A sprung caster leg swings between two fork cheeks, and this pin is what it swings on.

Measured along the pin from the fork's middle: the cheeks lie from 70 to 90 mm on each side, bored 50 mm. The leg's two self-lubricating bronze bushes, 50.04 mm in the bore, run from 19 to 69 mm on each side. A standard holder plate, 8 mm thick, is screwed flat on the outside of one cheek; its straight edge stands 16 mm from the pin's axis, and it must keep the pin from turning and from sliding out. The pin goes in from that side after the leg is in place.

The load is up to 105 kN across the pin, shared by both cheeks. The leg rocks from -4 to 5 degrees all day in floor dust. 80 a year.

The bushes' middles lie 44 mm out and the cheeks' 80, so half the load bends the pin over 36 mm: 52.5 kN x 36 mm = 1.9 kN m. At 50 mm diameter that is 154 MPa, about half the yield of C45. A 40 mm pin would see 300.

The diameter is 49.96 mm throughout, so the pin slides through cheeks and bushes alike. C45 is turned, hardened where the bushes run, since a small rocking motion wears the same spot, and then ground.

It is 200 mm long. One end stands 1 mm out of its cheek, the other 19. In the longer end a flat-bottomed slot, 8.5 mm wide and with its floor 15.7 mm from the axis, takes the holder's edge. The floor stops the pin turning, the slot's sides stop it sliding, and about 11 mm of full section remains beyond.

CAD program (CadQuery, mm):

```python
"""Pivot pin."""

import cadquery as cq

FORK_GAP = 140
CHEEK_T = 20
PIVOT_D = 50
PIVOT_L = 200
HOLDER = (30, 100, 8)
HOLDER_BITE = 9

FORK_FACE = FORK_GAP / 2 + CHEEK_T
PIVOT_SLOT = (PIVOT_D / 2 - HOLDER_BITE - 0.3, FORK_FACE - 0.25, HOLDER[2] + 0.5)  # its floor, where it begins, and its width

floor, start, width = PIVOT_SLOT
pin = (
    cq.Workplane("XY", origin=(0, 0, -FORK_FACE - 1))
    .circle((PIVOT_D - 0.04) / 2)  # f7
    .extrude(PIVOT_L)
    .edges("%CIRCLE")
    .chamfer(1)
)
slot = cq.Workplane("XY", origin=(floor, 0, start)).box(
    PIVOT_D, PIVOT_D, width, centered=(False, True, False)
)

result = pin.cut(slot)
```
